The lower part of a power switch's front needs a removable cover that hides the mechanism and keeps fingers and wires out (IP40).

Origin at the centre of the case's front face, z toward the user:
- The case is 185 mm wide. The middle cover ends at y = -30.2. It has a shoulder 14 mm high over the full width and a panel 25 mm high, 168 mm wide; continue both flush.
- At x = ±76 the middle cover's edge has openings 7.8 mm wide and 2.6 mm high. It is fitted after this part.
- The case has one pilot hole for a 2.9 mm tapping screw at (-10.5, -67.5).
- The mechanism passes under the joint within x = ±65, up to z = 21.7, and reaches y = -50.
- Mounting screws at (±45, -75) need 10.6 mm wells left open.
- Terminals begin near y = -75.
- 20,000 a year, flame retardant.

The middle cover goes on last, so it can hold this one's upper edge. Two toes 7 mm wide and 2.5 mm thick reach 2.8 mm under it, and a single screw near the bottom does the rest. The screw's boss stands on the case, so tightening doesn't bend the shoulder.

The cover steps as its neighbour does, with the panel ending at y = -61.5 and the shoulder at -75.3. Walls are 2.5 mm throughout, which leaves 0.8 mm above the mechanism. The upper wall is opened over 138 mm to let the mechanism through. Notches 10.6 mm wide keep the mounting screws reachable, and a third matches them in the middle. Ribs 1.6 mm thick stiffen the shoulder there.

Even walls and draft suit injection moulding. PC-ABS in a V0 grade is tough and flame retardant.

CAD program (FreeCAD, mm):

```python
"""Lower cover."""

import math

import FreeCAD as App
import Part
from FreeCAD import Vector

DRAFT = 0.6
SHUT_OFF = 3
WALL = 2.5
WIDTH = 185
HEIGHT = 205
PITCH = 45
PARTITIONS = [-PITCH, 0, PITCH]
FIXING_Y, FIXING_BORE = 75, 10.6
COVER_SCREW = (2.9, 19, 5.5, 2.4)
SHOULDER_Z, PANEL_Z, PANEL_W, PANEL_Y, COVER_Y, SPLIT_Y = 14, 25, 168, 61.5, 75.3, 30.3
NOTCH_W, NOTCH_Y = FIXING_BORE, FIXING_Y - FIXING_BORE / 2
END_SCREW = (-10.5, -67.5)
TOE_X = 76
TOE_W = 7
PASSAGE_W = 138
EDGE = -(SPLIT_Y + 0.1)


def span(x0, x1, y0, y1, z, r=0):
    """A rectangle at height z, with its two corners at y0 rounded by r."""
    if not r:
        return Part.makePolygon([Vector(x0, y0, z), Vector(x1, y0, z), Vector(x1, y1, z),
                                 Vector(x0, y1, z), Vector(x0, y0, z)])
    up = Vector(0, 0, 1)
    return Part.Wire([
        Part.makeCircle(r, Vector(x0 + r, y0 + r, z), up, 180, 270),
        Part.makeLine(Vector(x0 + r, y0, z), Vector(x1 - r, y0, z)),
        Part.makeCircle(r, Vector(x1 - r, y0 + r, z), up, 270, 360),
        Part.makeLine(Vector(x1, y0 + r, z), Vector(x1, y1, z)),
        Part.makeLine(Vector(x1, y1, z), Vector(x0, y1, z)),
        Part.makeLine(Vector(x0, y1, z), Vector(x0, y0 + r, z)),
    ])


def layer(top, x0, x1, y0, y1, r=0, draft=DRAFT):
    """A block from z = 0 to top, narrowing by the draft."""
    i = top * math.tan(math.radians(draft))
    return Part.makeLoft([span(x0, x1, y0, y1, 0, r),
                          span(x0 + i, x1 - i, y0 + i, y1 - i, top, r - i if r else 0)], True, True)


def disc(d, start, end):
    """A round layer on the screw's axis from start to end, narrowing by the draft."""
    h = abs(end - start)
    return Part.makeCone(d / 2, d / 2 - h * math.tan(math.radians(DRAFT)), h,
                         Vector(END_SCREW[0], END_SCREW[1], start), Vector(0, 0, end - start))


def step(width, end, top, inset=0):
    return layer(top, inset - width / 2, width / 2 - inset, inset - end, EDGE - inset, 1.5)


def gaps(width, y, top):
    """Blocks at the partitions, from y outwards, that widen by the draft."""
    return [layer(top, x - width / 2, x + width / 2, -HEIGHT, y, draft=-DRAFT) for x in PARTITIONS]


def round_front_edges(cover):
    """Rounds the rims of shoulder and panel, but not where two covers meet."""
    rims = [e for e in cover.Edges
            if abs(abs(e.CenterOfMass.y) - SPLIT_Y) > 1
            and e.BoundBox.ZMin > SHOULDER_Z - 0.1 and e.BoundBox.ZLength < 0.1]
    return cover.makeFillet(0.8, rims)


# notches over the fixing holes
shoulder = step(WIDTH, COVER_Y, SHOULDER_Z).cut(gaps(NOTCH_W, -NOTCH_Y, SHOULDER_Z))
panel = step(PANEL_W, PANEL_Y, PANEL_Z)
cover = round_front_edges(shoulder.fuse(panel).removeSplitter())

ceiling = SHOULDER_Z - WALL
hollow = step(WIDTH, COVER_Y, ceiling, WALL)
hollow = hollow.cut(gaps(NOTCH_W + 2 * WALL, WALL - NOTCH_Y, ceiling))
hollow = hollow.cut(gaps(1.6, 0, ceiling))  # ribs that stiffen the shoulder
cover = cover.cut(hollow)
cover = cover.cut(step(PANEL_W, PANEL_Y, PANEL_Z - WALL, WALL))

toes = [layer(WALL, x - TOE_W / 2, x + TOE_W / 2, EDGE - 1, EDGE + 3) for x in (-TOE_X, TOE_X)]
cover = cover.multiFuse(toes).removeSplitter()

for d, foot in ((11.5, SHOULDER_Z - WALL - 2), (7.4, 0)):
    cover = cover.fuse(disc(d, SHOULDER_Z - 1, foot)).removeSplitter()
cover = cover.cut(disc(COVER_SCREW[2] + 0.8, SHOULDER_Z, SHOULDER_Z - WALL))
cover = cover.cut(disc(COVER_SCREW[0] + 0.8, 0, SHOULDER_Z - WALL))

# The mechanism reaches on under the lower cover.
passage = layer(PANEL_Z - WALL, -PASSAGE_W / 2, PASSAGE_W / 2, -SPLIT_Y - 5, 5 - SPLIT_Y, draft=SHUT_OFF)
result = cover.cut(passage).removeSplitter()
Part.show(result)
```
